- Stops a table drawer before it falls out, and lets it out when someone turns the part by hand.
- Datum: a 4 x 20 countersunk screw in the inner face of the drawer's back board, with a 0.5 mm wave washer behind the part.
- The back board is 15 thick; its upper edge is 15 mm above the screw.
- The frame rail it must catch spans 16.5 to 36.5 mm above the screw, with the tabletop directly over it. The rail's rear edge meets the part's front face.
- To release the drawer, nothing may stand higher than the back board.
- A fixed strip above the drawer lies 40 mm to one side; the drawer's floor is 52.5 mm below the screw.
- Load: a careless tug of 100 N.
- It must stay set even if the screw works slack. 120 a year.

The part needs two heights, one that catches the rail and one that clears it, so it is a plain bar turning on its screw. Upright, it reaches 27 mm above the screw and overlaps the rail by 10.5 mm. Turned flat, its 24 mm width rises only 12 mm, below the back board's edge.

The bar is 60 mm long and the hole is off-centre: 33 mm hangs below the screw. The heavier end keeps the bar upright if the screw slackens.

The washer holds the bar 0.5 mm off the back board, so the rail first levers it over the washer's rim, 4.5 mm above the screw, and the screw keeps it from tilting. With 100 N at the tip, 22.5 mm beyond that rim, 2,250 Nmm over 256 mm³ gives about 9 MPa in 8 mm oak, which is little for oak along the grain. The screw sees up to 500 N, roughly a quarter of what its thread holds in an oak board. If it gives by 0.2 mm, the bar meets the board's upper edge, 15 mm above the screw, and the pull drops to 80 N.

It is sawn from strip with the grain along its length, then drilled and countersunk. The screw keeps 11.5 mm of hold in the board.

The part in CadQuery (millimetres):

```python
"""Turn button. Upright it meets the top rail; turned flat it lets the drawer out. The longer end hangs down, so it stays upright on a slack screw."""

import cadquery as cq

BLOCK = 75
APRON_SETBACK = 7.5
RAIL, RAIL_DROP = BLOCK - 2 * APRON_SETBACK, 133  # square drawer rail, and the drop from the tabletop's underside to its centre
TOP_RAIL_T = 20
SCREW_PLAY = 0.5
HEADROOM = 1.5
DRAWER_H = RAIL_DROP - RAIL / 2 - TOP_RAIL_T - HEADROOM
STOP_L, STOP_W, STOP_T, STOP_RISE = 60, 24, 8, 12
STOP_Z = DRAWER_H - 15
STOP_SCREW = (4, 20)

button = (
    cq.Workplane("XY", origin=(0, -STOP_T / 2, DRAWER_H + STOP_RISE - STOP_Z - STOP_L))
    .box(STOP_W, STOP_T, STOP_L, centered=(True, True, False))
    .faces("<Y")
    .workplane(origin=(0, 0, 0))
    .cskHole(STOP_SCREW[0] + SCREW_PLAY, 2 * STOP_SCREW[0], 90)
)

result = button
```
